- End stop for a swivelling wheel unit: an arm on the unit swings round and strikes it at the end of its travel.
- Datum: the swivel axis and the underside of the girder plate above. The post hangs from that plate.
- The arm is 36 mm thick, its lower face 152 mm below the plate, and it reaches out to a radius of 400 mm.
- A toothed ring of 325 mm radius turns inside the post. The plate's edge is 340 mm from the axis line, and the post's centre lies on a radius of 380 mm, 278 mm out toward that edge.
- Blow: 102 kN sideways, if the motors drive into the stop at peak torque.
- Mud and rain; 80 a year.

A round post presents the same face wherever the arm meets it and needs no alignment when welded, so it is simply sawn from S355 bar.

The length is 152 mm, down to the arm's lower face, so the arm strikes over its full thickness. The middle of the blow is then 134 mm below the plate, and the root sees 102 kN x 134 mm = 13.7 kN m. In 90 mm bar that is 191 MPa.

The diameter also has to fit. With its centre on a radius of 380 mm, the post clears the toothed ring by 10 mm and keeps 17 mm of plate outside it for the weld. That weld is the harder-worked place and should be tested.

CAD program (FreeCAD, mm):

```python
"""Stop post. The origin lies on the post's own axis, at its lower end; z points up to the girder plate, at z = 152."""

import FreeCAD as App
import Part
from FreeCAD import Vector

SKIN_Z1 = 725
GIRDER_T = 25
GIRDER_UNDER = SKIN_Z1 - GIRDER_T
SEAT_UNDER = 548
STOP_D = 90
STOP_L = GIRDER_UNDER - SEAT_UNDER


def rod(d, z0, z1):
    return Part.makeCylinder(d / 2, z1 - z0, Vector(0, 0, z0))


def make_stop_post():
    return rod(STOP_D, 0, STOP_L)


result = make_stop_post()
Part.show(result)
```
